Users of a pipette must be able to trim its dose without opening it. An adjustable sleeve does this by holding the plunger's first stop. Heights count from the lower end of the frame that carries it.

- Frame: internal thread M20 × 0.75 from 0 to 8.5, then a bore of about 18.5 mm up to a shoulder at 17.5. A retainer closes it at 0.
- First stop: a sprung seat, 12.6 mm across, pushes up against the sleeve with 12 to 16 N, except during blow-out. Its top face stands at 13.5 in mid-setting.
- A 7 mm clip on the plunger comes down through the sleeve onto that seat.
- Trim: at least ±5% of 10 µl, at 0.80 µl per mm.
- Access: a slot 9 mm wide, from 13.5 to 16.5, for a 2 mm pin.
- An O-ring, 16 × 1.5 mm, is available to hold the setting.
- 121 °C steam.
- 10,000 a year.

Trimming 5% of 10 µl means moving the stop 0.5 / 0.80 = 0.63 mm. The sleeve is 15.5 mm long in a 17.5 mm space, so it can move 1 mm each way, or 0.8 µl.

Twelve notches round its top take the pin. They are 4.8 mm apart, so the 9 mm slot always shows at least one. One notch moves the stop 0.75 / 12 = 0.06 mm, or 0.05 µl.

The seat bears under a 3 mm thick inward lip. The lip's 9 mm opening lets the plunger's 7 mm clip through. The O-ring lies in a groove of 16 mm root diameter and is squeezed about 0.2 mm against the frame, and its friction holds the setting.

The sleeve is injection moulded in glass-filled PP, with its thread formed by two slides. The spring's 16 N shears the lip with only 16 / (π × 13 × 3) = 0.13 MPa. But the load is there whenever the pipette rests, and PP creeps when hot, so calibration must be rechecked after autoclaving.

The part in FreeCAD (millimetres):

```python
"""Calibration sleeve.

Its origin lies at its own lower end, 1 mm above the frame's in mid-setting.
SLEEVE_Z, SLEEVE_RING_Z and FIRST_STOP count from a level 12.5 mm below the frame's lower end.
"""

from math import radians, tan

import FreeCAD as App
import Part
from FreeCAD import Vector

DRAFT = 0.6
SLOT_H = 3
SLEEVE_THREAD = 20
SLEEVE_Z = 13.5
SLEEVE_THREAD_L = 6
SLEEVE_D = 18.2
SLEEVE_RING = (16, 1.5)
SLEEVE_RING_Z = 24
FIRST_STOP = 26
SEAT_D = 12.6


def lean(length, taper=DRAFT):
    """What a drafted wall moves in over this length."""
    return abs(length) * tan(radians(taper))


def turned(*points):
    """The outline (radius, height) revolved about z."""
    corners = [Vector(x, 0, z) for x, z in points]
    outline = Part.Face(Part.makePolygon(corners + corners[:1]))
    return outline.revolve(Vector(0, 0, 0), Vector(0, 0, 1), 360)


lip, groove, root, r = FIRST_STOP - SLEEVE_Z, SLEEVE_RING_Z - SLEEVE_Z, SLEEVE_RING[0] / 2, SLEEVE_D / 2
top = lip + SLOT_H
seat_r = (SEAT_D + 0.7) / 2
bore_r = 9 / 2

part = turned(
    (seat_r, 0),
    (SLEEVE_THREAD / 2, 0),
    (SLEEVE_THREAD / 2, SLEEVE_THREAD_L),
    (r, SLEEVE_THREAD_L),
    (r, groove - 1),
    (root, groove - 1),
    (root, groove + 1),
    (r, groove + 1),
    (r, lip),
    (r - lean(SLOT_H), top),
    (bore_r, top),
    (bore_r - lean(SLOT_H), lip),
    (seat_r - lean(lip), lip),
)

# notches for the calibration pin
notch = Part.makeCylinder(2.2 / 2, SLOT_H, Vector(r + 0.2, 0, lip))
part = part.cut([notch.rotated(Vector(0, 0, 0), Vector(0, 0, 1), i * 30) for i in range(12)])

# the first notch sits at -110 degrees
result = part.rotated(Vector(0, 0, 0), Vector(0, 0, 1), -110)
Part.show(result)
```
